- Back plate for an A4 notice, 210 × 297 mm, upright on the front of a hospital cart.
- It sticks by tape to a flat plastic band, 490 mm wide, that leans back by 2°. The plate's top edge lies 54 mm above the band's lower edge; below the band it hangs free.
- A flat frame with a window of 208 × 284 mm is taped onto its front and covers the paper's edges.
- Load: its own weight, the frame and a brush from a sleeve.
- It is wiped with disinfectant, and passers-by touch its corners.
- 100 a year.

A4 paper needs a stiff, flat back with a margin for the frame's tape. The plate is 226 × 312 mm, which leaves 8 mm at the sides and 7.5 above and below the paper.

It is cut from 1 mm PET sheet. PET bends without cracking when a sleeve catches the hanging part. At 226 × 312 × 1 mm it weighs about 0.1 kg, which tape over a band 226 × 54 mm holds with ease.

A laser cuts the outline in one pass and leaves a smooth edge. The corners are rounded by 2 mm for the hands that pass. There are no holes: tape holds both the plate and the frame, so nothing traps dirt and the band behind stays whole.

CAD program (build123d, mm):

```python
"""Front notice, lying flat: the origin is the middle of its back, y points to its top edge and z to the reader."""

import math
from build123d import *

X, Y, Z = Vector(1, 0, 0), Vector(0, 1, 0), Vector(0, 0, 1)
FRONT_NOTICE = (226, 312)
NOTICE_T = 1


def outline(*spots):
    """A face through corners (u, v), or (u, v, radius) where they are rounded."""
    points, runs = [Vector(*s[:2]) for s in spots], []
    for k, spot in enumerate(spots):
        at = points[k]
        if len(spot) < 3 or not spot[2]:
            runs.append([at])
            continue
        back, on = (points[k - 1] - at).normalized(), (points[(k + 1) % len(spots)] - at).normalized()
        half = math.acos(back.dot(on)) / 2
        reach = spot[2] / math.tan(half)
        runs.append([at + back * reach, at + (back + on).normalized() * (spot[2] / math.sin(half) - spot[2]), at + on * reach])
    edges = []
    for run, following in zip(runs, runs[1:] + runs[:1]):
        if len(run) == 3:
            edges.append(Edge.make_three_point_arc(*run))
        if (following[0] - run[-1]).length > 1e-6:
            edges.append(Edge.make_line(run[-1], following[0]))
    face = Face(Wire(edges))
    return face if face.normal_at().Z > 0 else -face


def oblong(w, h, r=0, at=(0, 0)):
    return outline(*((at[0] + u * w / 2, at[1] + v * h / 2, r) for u, v in ((-1, -1), (1, -1), (1, 1), (-1, 1))))


def prism(face, axis, low, high, mode=Mode.ADD):
    """Extrudes a sketch along "x" (drawn in y and z), "y" (x and z) or "z" (x and y)."""
    plane, way = {"x": (Plane.YZ, X), "y": (Plane.XZ, Y), "z": (Plane.XY, Z)}[axis]
    return extrude(Pos(way * low) * (plane * face), amount=high - low, dir=way, mode=mode)


size = FRONT_NOTICE

with BuildPart() as notice:
    prism(oblong(*size, 2), "z", 0, NOTICE_T)

result = notice.part
```
